When a robot gripper wraps round an object, the object rests against the fingers' inner links. These are bare metal and slip, so each needs a grip surface on its inner flank.

- The flank is flat and 7.94 mm wide. Distances along it count from the link's lower pivot.
- The palm ends 18 mm along, and the fingertip begins at 49 mm.
- With the gripper shut, the flank is 4.7 mm from the middle plane at 20 mm along, 2.2 mm at 42 and 1.4 mm at 49. The other finger mirrors it, and the two must not touch.
- An object presses with up to 170 N.
- Greased gears run close by.
- It must be replaceable when worn.
- Eighty a year.

Grip on bare metal calls for rubber, and the grease nearby calls for NBR. The shape is a plain strip cut by laser from 1.5 mm sheet, so no mould is needed. It is glued on and can be peeled off when worn.

The strip runs from 20 to 42 mm along the link. It starts 2 mm beyond the palm. Its far end is set by the shut gripper: at 42 mm there is 2.2 mm to the middle plane, so 1.5 mm of rubber leaves 0.7 mm. Carried on to 49 mm, the two pads would touch before the fingertips had closed.

It is 7.54 mm wide, 0.2 mm inside each edge of the flank, so that no lip sticks out to catch and peel. The corners are rounded by 1 mm for the same reason. At 170 N the pressure is 170 / (22 × 7.54) = 1.0 MPa.

The part in CadQuery (millimetres):

```python
"""Link pad."""

import cadquery as cq

T8 = 7.94

PAD_T = 1.5
LINK_PAD = (20, 42)

result = (
    cq.Workplane("XY")
    .center(sum(LINK_PAD) / 2, 0)
    .rect(LINK_PAD[1] - LINK_PAD[0], 2 * (T8 / 2 - 0.2))
    .extrude(PAD_T)
    .edges("|Z")
    .fillet(1)
)
```
